- Sleeve around the arcing tulip of an SF6 interrupter. It shields the tulip and its holder from the arc and leads the blast gas to the throat of the main nozzle.
- Datum: top face of the cylinder head, z up, all parts concentric.
- The tulip's holder stands on the head, 42 mm high, threaded M40 x 1.5 outside.
- The tulip is 34 mm outside and ends at z = 90. Its fingers spring out by 0.4 mm.
- A 20 mm arcing pin enters from above.
- Gas rises through twelve 8 mm holes on a 58 mm circle in the head; they must stay open, so keep within 50 mm diameter.
- The main nozzle is 66 mm inside. Its throat, 21 mm in bore, begins at z = 108 and must remain the narrowest passage.
- Arcs up to 40 kA; the sleeve travels 128 mm with the contact.
- 900 a year.

The sleeve sits next to a 40 kA arc and must not conduct, so I take PTFE, which withstands the arc by giving off a little of its surface. It is turned from sintered rod, with no mould for 900 a year.

The outside is 49 mm, which just clears the gas holes, whose inner edges lie on 50 mm. Around it an 8.5 mm wide channel remains inside the main nozzle.

It ends at z = 100, 8 mm below the throat. The gas turns inward through that slot, which has π x 22 x 8 = 553 mm² against 346 mm² in the throat. So the throat stays the narrowest place. The outer top edge has an 8 mm radius to turn the flow.

Inside, an M40 x 1.5 thread takes the holder. Above it the bore is 38.5 mm, 2.25 mm clear of the tulip, so the fingers can spring out. A lip 7 mm thick covers their tips, 3 mm above them, and its 22 mm hole lets the pin through with 1 mm all round.

The part in OpenSCAD (millimetres):

```openscad
// Auxiliary nozzle.

$fn = 180;

THROAT_Z = [108, 120];
HOLDER_D = 40;
TULIP_AT = 34;
TULIP_L = 56;

BODY_R = 24.5;
BORE_R = 11;
TULIP_R = 19.25;
OUTER_ROUND = 8;
BORE_ROUND = 2;

lip = TULIP_AT + TULIP_L + 3;
top = THROAT_Z[0] - 8;
shoulder = TULIP_AT + 12;

// Points of a quarter arc about (u, v), counterclockwise from angle start.
function arc(u, v, radius, start, steps = 24) =
    [for (i = [0 : steps])
        let (a = start + 90 * i / steps)
        [u + radius * cos(a), v + radius * sin(a)]];

// The groove in which an internal thread ends, two pitches wide below its shoulder.
module relief(d, pitch, shoulder) {
    floor_r = (d + 0.5) / 2;
    crest_r = (d - 2 * pitch) / 2;
    translate([crest_r, shoulder - 2 * pitch])
        square([floor_r - crest_r, 2 * pitch]);
}

// Half section of the nozzle as (radius, z).
module profile() {
    polygon(concat(
        [[HOLDER_D / 2, 0], [BODY_R, 0]],
        arc(BODY_R - OUTER_ROUND, top - OUTER_ROUND, OUTER_ROUND, 0),
        arc(BORE_R + BORE_ROUND, top - BORE_ROUND, BORE_ROUND, 90),
        [[BORE_R, lip], [TULIP_R, lip], [TULIP_R, shoulder], [HOLDER_D / 2, shoulder]]
    ));
}

rotate_extrude()
    difference() {
        profile();
        relief(HOLDER_D, 1.5, shoulder);
    }
```
